- Holds two leads still at one end of a hollow turning shaft, so that the plugs beyond it feel no twist.
- The shaft's bore is 7 mm. Datum: its axis.
- The leads lie side by side on one line through the axis: one of 1.6 mm, centred 1.0 mm to one side, and one of 1.2 mm, centred 0.6 mm to the other.
- Between this place and fixed points past the shaft's other end the leads twist by up to 135° each way.
- It goes on after the leads are threaded and both plugs are fitted, and is pushed in from the open end of the shaft.
- It must not cut or crush the leads. -10 to 40 °C, 20,000 a year.

Something soft and slightly too large wedges itself in the bore and needs no other fixing. A foam disc does that, and at this size it is simply die-cut from sheet.

The disc is 7.6 mm in diameter for the 7 mm bore and 3 mm thick. Since the plugs are already on, it can't be threaded over the leads. A slot from the edge lets it slip on sideways. The slot is 1.5 mm wide and ends 1.5 mm past the middle, which takes in the thinner lead, whose far side lies at 1.2 mm.

Pushing the disc into the bore squeezes the slot to about 0.9 mm. That is less than either lead, so both are pinched, but only by foam.

CAD program (build123d, mm):

```python
"""Shaft grip. Pushed down the roll shaft, it pinches the harness ahead of the sensor board's plugs."""

from build123d import *

SHAFT_BORE = 7
CUT = Mode.SUBTRACT


def turned(points, on=Plane.XY, mode=Mode.ADD):
    """Revolves an outline of (radius, height) about the plane's z."""
    with BuildSketch(Plane(on.location * Plane.XZ.location)) as outline:
        Polygon(*points, align=None)
    revolve(outline.sketch, Axis(on.origin, on.z_dir), mode=mode)


def ring(inner, outer, low, high, on=Plane.XY, mode=Mode.ADD):
    turned([(inner, low), (outer, low), (outer, high), (inner, high)], on, mode)


def block(xs, ys, zs, on=Plane.XY, mode=Mode.ADD):
    with Locations(on.location * Pos(*(sum(span) / 2 for span in (xs, ys, zs)))):
        Box(*(abs(span[1] - span[0]) for span in (xs, ys, zs)), mode=mode)


SHAFT_GRIP = (SHAFT_BORE + 0.6, 3, 1.5)  # with its slot, which the bore squeezes to 0.9

d, thickness, width = SHAFT_GRIP
with BuildPart() as grip:
    ring(0, d / 2, 0, thickness)
    block((-width / 2, width / 2), (-d, width), (0, thickness), mode=CUT)

result = grip.part
```
